On a boat compass this ring clamps a clear dome onto a liquid capsule and carries the line against which the helmsman, looking from aft, reads a scale of 18.5 mm radius, 13 mm above the seam. From the seam plane and the axis: the dome is a 55 mm ball centred 5 mm up, with a flange of 28.8 mm radius and 2 mm thickness on the seam; six 2.2 x 8 mm screws come up through 2.5 mm ears at radius 31.2, at 0, 55, 125, 180, 240 and 300 degrees from starboard; the shell below has a lip from radius 34.3 to 35.1, 1.2 mm high, with a 3.4 mm notch at 71 degrees, and a lug that passes 37.5 mm forward. A lamp cover is screwed down 33.2 mm forward and 9.5 mm up, its two 1.5 mm leads enter there, hands knock the rim with 40 N, and 30,000 are made a year for salt and sun.

The dome's seal depends on a fixed height, so the ring has a ledge exactly 2 mm above the seam. The screws pull it down until its bosses meet the capsule's ears, and the squeeze no longer depends on their torque. Each screw has 5.5 mm in its boss, and the bosses are tied to the outer wall.

It is moulded in PA6-GF30, rounded outside to 36.5 mm radius, which keeps it inside the lug. The bore is 28 mm in radius at the top and tapers slightly, and it clears the dome's wall by about 0.3 mm at the closest place. A rebate with 0.25 mm of play takes the shell's lip, and a small key enters the lip's notch above the leads.

The reading line is a fin on the aft side, 1.4 mm wide at its top, 12.8 mm above the seam and so level with the scale. It tapers upward to leave the mould. On the forward side a boss takes the lamp cover's screw and a slot lets the leads in.

The part in CadQuery (millimetres):

```python
"""Bezel. The origin lies on the axis, 25 mm below the seam; forward is +y and starboard +x."""

from math import radians, sqrt, tan
import cadquery as cq

WALL = 2
DRAFT = 1
SEAM_Z = 25
LIP_R, LIP_W, LIP_H, PLAY = 35.1, 0.8, 1.2, 0.25  # lip that centres the bezel; play between mouldings
LEAD_D = 1.5
EXIT_ANGLE = 71
EXIT_W = 3.4
BEZEL_R, BEZEL_ROUND, BEZEL_Z, BORE_R = 26.5, 10, 24.5, 28
FIN_W, FIN_TOP, FIN_FOOT_R, FIN_FOOT_Z = 1.4, 37.8, 33.4, 31.5
BEZEL_SCREW_R, BEZEL_ANGLES = 31.2, (0, 55, 125, 180, 240, 300)  # uneven, so that the bowl fits one way only
SCREW_L = 8
PILOT_D = 1.8
BOSS_D = 4.4
FLANGE_R = 28.8
ARM_END = 34.5
ARM_SCREW_Y = 33.2
FLOOR_Z = 22.5
BEZEL_SCREWS = [
    cq.Location((0, 0, 0), (0, 0, 1), angle) * cq.Location((BEZEL_SCREW_R, 0, 0)) for angle in BEZEL_ANGLES
]
CHANNEL = 2 * LEAD_D + 0.6, LEAD_D + 0.2  # for the leads, under the cap's arm
FLANGE_Z = SEAM_Z + WALL


def bezel_arc(inset, r):
    """The point at radius r on the bezel's round, so far inside its outer face."""
    return r, BEZEL_Z + sqrt((BEZEL_ROUND - inset) ** 2 - (r - BEZEL_R) ** 2)


def bezel_rim(inset):
    return BEZEL_R + sqrt((BEZEL_ROUND - inset) ** 2 - (SEAM_Z - BEZEL_Z) ** 2), SEAM_Z


def bezel_room():
    room = (
        cq.Workplane("XZ")
        .moveTo(*bezel_arc(WALL, BORE_R + 1.6))
        .threePointArc(bezel_arc(WALL, BORE_R + 5), bezel_rim(WALL))
        .lineTo(0, SEAM_Z)
        .lineTo(0, FLANGE_Z)
        .lineTo(BORE_R + 1.4, FLANGE_Z)
        .close()
        .revolve(360, (0, 0, 0), (0, 1, 0))
    )
    seam = cq.Workplane("XY", origin=(0, 0, SEAM_Z))
    bosses = (  # screw bosses, tied to the wall
        seam.pushPoints([screw * cq.Location((2, 0, 0)) for screw in BEZEL_SCREWS])
        .slot2D(4 + BOSS_D, BOSS_D)
        .extrude(9, taper=-DRAFT / 2)
    )
    pilots = seam.pushPoints(BEZEL_SCREWS).circle(PILOT_D / 2).extrude(SCREW_L - (SEAM_Z - FLOOR_Z) + 0.6)
    rebate = (  # rebate for the housing's lip
        seam.circle(LIP_R + PLAY).circle(LIP_R - LIP_W - PLAY).extrude(LIP_H + PLAY)
    )
    key = (  # key; it enters the lip's notch above the leads
        cq.Workplane("XY")
        .box(EXIT_W - PLAY, 2 * LIP_W + 3 * PLAY, 3, centered=(True, True, False))
        .translate((0, LIP_R, SEAM_Z))
        .rotate((0, 0, 0), (0, 0, 1), EXIT_ANGLE - 90)
    )
    return room.cut(bosses).union(pilots).union(rebate).cut(key)


def lead_way():
    """Takes the leads from the cap's arm down into the bezel."""
    height = 10
    spread = 2 * height * tan(radians(DRAFT))
    return (
        cq.Workplane("XY", origin=(0, FLANGE_R, FLANGE_Z))
        .rect(CHANNEL[0], 2 * CHANNEL[1])
        .workplane(offset=height)
        .rect(CHANNEL[0] + spread, 2 * CHANNEL[1] + spread)
        .loft(ruled=True)
    )


def fin_section(z, near, far, wide):
    return (
        cq.Sketch()
        .rect(wide, far - near)
        .vertices()
        .fillet(0.2)
        .reset()
        .moved(cq.Location((0, -(near + far) / 2, z)))
    )


section = (
    cq.Sketch()
    .arc(bezel_arc(0, BORE_R), bezel_arc(0, BORE_R + 5), bezel_rim(0))
    .segment((BORE_R - 0.2, SEAM_Z))
    .close()
    .assemble()
    .vertices(">Y")
    .fillet(0.3)
    .reset()
)
bezel = cq.Workplane("XZ").placeSketch(section).revolve(360, (0, 0, 0), (0, 1, 0))

fin = (  # lubber fin
    cq.Workplane("XY")
    .placeSketch(
        fin_section(FIN_FOOT_Z, BORE_R, FIN_FOOT_R, FIN_W + 0.5),
        fin_section(FIN_TOP, BORE_R + 0.2, BORE_R + 1, FIN_W),
    )
    .loft()
)

arm_boss = cq.Workplane(  # boss for the cap's screw
    obj=cq.Solid.makeCone(
        BOSS_D / 2 + 0.3, BOSS_D / 2 + 0.15, SCREW_L, pnt=cq.Vector(0, ARM_SCREW_Y, ARM_END - SCREW_L)
    )
)
arm_pilot = cq.Workplane("XY", origin=(0, ARM_SCREW_Y, ARM_END)).circle(PILOT_D / 2).extrude(-SCREW_L)

result = bezel.union(fin).union(arm_boss).cut(arm_pilot).cut(bezel_room()).cut(lead_way())
```
